Bar handles on a printer's hood and rear hatch need posts that hold the bar away from the panel. Each handle has two.

- The bar is flat, 20 mm wide and 5 mm thick.
- The panel is 1.5 mm sheet.
- One M5 x 40 screw runs from the bar's face through the post and the panel. On the hood it ends in a 2 mm washer and a 4.7 mm nut. On the hatch it ends in a nut pressed into a 6.4 mm hole, which must be covered.
- Fingers need at least 20 mm behind the bar.
- Pulling the hatch puts 40 N along each post. Lifting the hood puts 20 N across each, at the middle of the bar's thickness.
- The posts are in plain view and within reach of hands.
- Quantity: 600 a year.

This is a spacer that a screw clamps between bar and panel, so a turned aluminium sleeve does the job. It is anodised, because it is seen and handled.

The screw limits the length. Of its 40 mm, the bar, sheet, washer and nut take 5 + 1.5 + 2 + 4.7 = 13.2 mm, which leaves 26.8 mm. I use 25 mm: the screw then comes 1.8 mm through the nut, and fingers have more than the 20 mm asked.

The diameter is 14 mm. It covers the hatch's 6.4 mm hole and stays 3 mm inside each edge of the bar. It also gives the post a broad foot on thin sheet: to keep it from tipping under the hood's load, the screw must pull with only 20 N x 27.5 mm / 7 mm = 79 N.

The bore is 5.5 mm right through, so the post has no thread and fits either way round.

The part in build123d (millimetres):

```python
"""Handle post."""

from build123d import *

CLEAR = {3: 3.4, 4: 4.5, 5: 5.5, 6: 6.6}  # clearance holes, ISO 273 medium
HANDLE_POST_D, HANDLE_POST_L = 14, 25
XP = (1, 0, 0)
YP = (0, 1, 0)
UP = (0, 0, 1)
CUT = Mode.SUBTRACT
ON_BASE = (Align.CENTER, Align.CENTER, Align.MIN)


def at(point, way=UP, across=None):
    """The place at a point, with its z axis along way and its x axis along across."""
    return Location(Plane(origin=point, x_dir=across or (YP if way[0] else XP), z_dir=way))


def boss(d, length, points=((0, 0, 0),), way=UP, mode=Mode.ADD):
    with Locations(*[at(p, way) for p in points]):
        Cylinder(d / 2, length, align=ON_BASE, mode=mode)


def drill(d, depth, points=((0, 0, 0),), way=UP):
    boss(d, depth, points, way, CUT)


with BuildPart() as p:
    boss(HANDLE_POST_D, HANDLE_POST_L)
    drill(CLEAR[5], HANDLE_POST_L)

result = p.part
```
